Ten small trim pieces a year, two for each robot. The robot's legs are fixed columns, and a dark blue round mark at knee height should suggest a joint. Each leg cover has a flat, round, raised seat there, 74 mm across. In the middle of the seat an 11 mm hole leads to the screw that holds the cover, and the mark must hide that hole. Fitters need to reach the screw now and then, so the piece has to come off without damage to the painted cover. It may stand up to 5 mm proud of the seat. It carries no load beyond a passing knock or a cleaning cloth, indoors.

A flat mark with no load needs only a clean edge and a lasting colour. I cut it by laser from blue acrylic sheet: the colour goes right through, so the cut edge is blue too and needs no paint, and ten a year need no tool.

The disc is 66 mm across. On the 74 mm seat that leaves an even rim of 4 mm, which hides small errors in placing it by hand. It covers the 11 mm screw hole with 27 mm to spare all round, plenty of area for adhesive tape.

The sheet is 3 mm thick, inside the 5 mm allowed, and stiff enough to be peeled off whole. There are no holes or pegs, so either face can go outwards and the same piece fits both legs.

CAD program (CadQuery, mm):

```python
"""Knee disc."""

import cadquery as cq

DISC_T = 3
LEG_DISCS = {"hip": (746, 104, 208), "knee": (608, 66, 199), "ankle": (452, 86, 187)}   # height, diameter, x of the seat

d = LEG_DISCS["knee"][1]

disc = cq.Workplane("XY").circle(d / 2).extrude(DISC_T)

result = disc
```
